A gearmotor must be held up against the underside of a rover's 3 mm deck. Its can is 12 mm across with flats 10 mm apart, and the upper flat bears on the deck. Two 2.4 mm holes in the deck, 9 mm each side of the motor's axis, take nylon M2 by 8 screws from above; their nuts, nylon too, are 4 mm across flats and 1.6 mm high. Along the axis, 9.0 mm outboard of the holes, stands the gearbox's inner plate, 12 by 10 mm and 0.8 mm thick, with 2.2 mm of free space beyond it on one side, as far in as a post 4.9 mm from the axis. Pressing a wheel on pushes the motor inwards with about 90 N, and pulling it off does the reverse; neither may reach the soldered terminals at the inner end. A lower plate round the motor leaves an opening 16.8 mm wide, with a cross slot 7.5 by 25.5 mm at the holes. We use 4,000 a year.

A saddle under the can, with an ear at each screw, holds the motor without touching its gears. It is moulded in PA6, which is tough enough for the pull of the nylon screws.

The saddle is 12.2 mm wide inside with a 1.6 mm floor. The ears stop 0.25 mm short of the deck, so the screws squeeze the can and not the ears. They are 7.2 mm wide and fit the cross slot. Nuts of the full 4 mm press into seats 3.92 mm across flats from below and stay there while the motor is lifted into place. The standard lets a nut be as small as 3.82 mm; such a one is loose, and is held up with a fingertip until its screw bites.

The saddle ends 0.1 mm before the gearbox plate, whose corners butt on it when a wheel goes on. For pulling off, a finger on one side hooks 0.8 mm over the plate. If it took all 90 N alone, its 2 by 3.6 mm section would see about 70 MPa, near the limit of dry nylon and over that of nylon that has taken up moisture from the air. It relies on the clamp's friction as well, which is modest with nylon screws and fades as they creep: at about 50 N a screw it holds some 40 N when new, and perhaps half of that later. The finger is then left with 70 N and about 55 MPa, still too much for moist nylon, which yields at about 45, so as drawn the bracket misses the need when a wheel is pulled off. The finger must reach 7.2 mm down the plate's side instead of 3.6, which brings even the full 90 N to about 35 MPa; the pull then needs a test on brackets that have taken up moisture.

The model, in CadQuery:

```python
"""Motor bracket. A saddle round the motor's can; its ears stop short of the deck, so the screws squeeze the can."""

import math
import cadquery as cq

DRAFT = 0.7  # degrees, on moulded walls
M2_CLEAR = 2.4
MOTOR_W, MOTOR_H = 12.0, 10.0
MOTOR_FACE_X = 60.3
GEARBOX_L = 9.0
GEAR_PLATE_T = 0.8
BRACKET_SCREW_X, BRACKET_PITCH = 42.3, 18.0
BRACKET_W, BRACKET_FLOOR, BRACKET_R = 15.2, 1.6, 5.5
EAR_W, EAR_T, CLAMP_GAP = 7.2, 3.6, 0.25
SEAT_PLAY = 0.2
NUT_PLAY, NUT_GRIP, NUT_LEAD = 0.2, 0.08, 0.3  # the nuts' way up the walls is wider than they are, and their seat tighter
GEAR_PLATE_X = MOTOR_FACE_X - GEARBOX_L - BRACKET_SCREW_X  # the gearbox's inner plate
BRACKET_L = GEAR_PLATE_X + EAR_W / 2 - SEAT_PLAY / 2  # that plate's corners butt on the bracket's end when the wheel is pushed on
FINGER_T, FINGER_TIP, FINGER_REACH = 2.0, 1.6, 0.8  # a finger hooks over that plate on the side without gears, and helps the clamp to hold the motor when the wheel is pulled off
FIXINGS = {2: (3.8, 1.3, 4.0, 1.6, 0.4), 2.5: (4.5, 1.6, 5.0, 2.0, 0.45), 3: (5.5, 2.0, 5.5, 2.4, 0.5)}
BRACKET_HOLES = [(0, s * BRACKET_PITCH / 2) for s in (1, -1)]
BRACKET_TOP, BRACKET_BOTTOM = MOTOR_H / 2 - CLAMP_GAP, -MOTOR_H / 2 - BRACKET_FLOOR
BRACKET_NUT_Z = BRACKET_TOP - EAR_T + FIXINGS[2][3]


def bracket_blank():
    blank = (
        cq.Workplane("XY", origin=((BRACKET_L - EAR_W) / 2, 0, BRACKET_TOP))
        .rect(BRACKET_L, BRACKET_W)
        .extrude(BRACKET_BOTTOM - BRACKET_TOP, taper=DRAFT)
        .faces("<Z")
        .edges("|X")
        .fillet(BRACKET_R)
    )
    ears = (
        cq.Workplane("XY", origin=(0, 0, BRACKET_TOP))
        .slot2D(BRACKET_PITCH + EAR_W, EAR_W, 90)
        .extrude(-EAR_T, taper=DRAFT)
    )
    side, catch = MOTOR_W / 2 + SEAT_PLAY, GEAR_PLATE_X + GEAR_PLATE_T + SEAT_PLAY / 2
    hook_y = MOTOR_W / 2 - FINGER_REACH
    finger = (  # the finger, within the lower plate's opening
        cq.Workplane("XY", origin=(0, side, BRACKET_TOP))
        .rect(catch + FINGER_TIP, FINGER_T, centered=False)
        .extrude(-EAR_T, taper=DRAFT)
    )
    hook = (
        cq.Workplane("XY", origin=(catch, hook_y, BRACKET_TOP))
        .rect(FINGER_TIP, side + FINGER_T - hook_y, centered=False)
        .extrude(-EAR_T, taper=DRAFT)
    )
    return blank.union(ears).union(finger.union(hook))


def hexagon(x, y, z, across):
    """A hexagon of the given width over its flats, with a corner on +x."""
    r = across / 2 / math.cos(math.radians(30))
    corners = [(r * math.cos(math.radians(a)), r * math.sin(math.radians(a))) for a in range(0, 360, 60)]
    return cq.Workplane("XY", origin=(x, y, z)).polyline(corners).close().val()


seat_r, flat = (MOTOR_W + SEAT_PLAY) / 2, MOTOR_H / 2
flare = BRACKET_TOP * math.tan(math.radians(DRAFT))
flat_y = math.sqrt(seat_r**2 - flat**2)
half_arc = math.asin(flat / seat_r) / 2
mid_y, mid_z = seat_r * math.cos(half_arc), -seat_r * math.sin(half_arc)
seat = (
    cq.Workplane("YZ", origin=(GEAR_PLATE_X, 0, 0))
    .moveTo(-seat_r - flare, BRACKET_TOP)
    .lineTo(-seat_r, 0)
    .threePointArc((-mid_y, mid_z), (-flat_y, -flat))
    .lineTo(flat_y, -flat)
    .threePointArc((mid_y, mid_z), (seat_r, 0))
    .lineTo(seat_r + flare, BRACKET_TOP)
    .close()
    .extrude(-2 * BRACKET_L)
)
bracket = bracket_blank().cut(seat)

flats, mouth = FIXINGS[2][2], BRACKET_TOP - EAR_T
for x, y in BRACKET_HOLES:  # a tight seat for each nut, its lead-in, and the nut's way up the wall
    sections = [
        hexagon(x, y, z, across)
        for z, across in (
            (BRACKET_NUT_Z, flats - NUT_GRIP),
            (mouth + NUT_LEAD, flats - NUT_GRIP / 2),
            (mouth, flats + NUT_PLAY),
            (BRACKET_BOTTOM, flats + 2 * NUT_PLAY),
        )
    ]
    bracket = bracket.cut(cq.Workplane(obj=cq.Solid.makeLoft(sections, True)))

holes = (
    cq.Workplane("XY", origin=(0, 0, BRACKET_BOTTOM))
    .pushPoints(BRACKET_HOLES)
    .circle(M2_CLEAR / 2)
    .extrude(BRACKET_TOP - BRACKET_BOTTOM)
)

result = bracket.cut(holes)
```
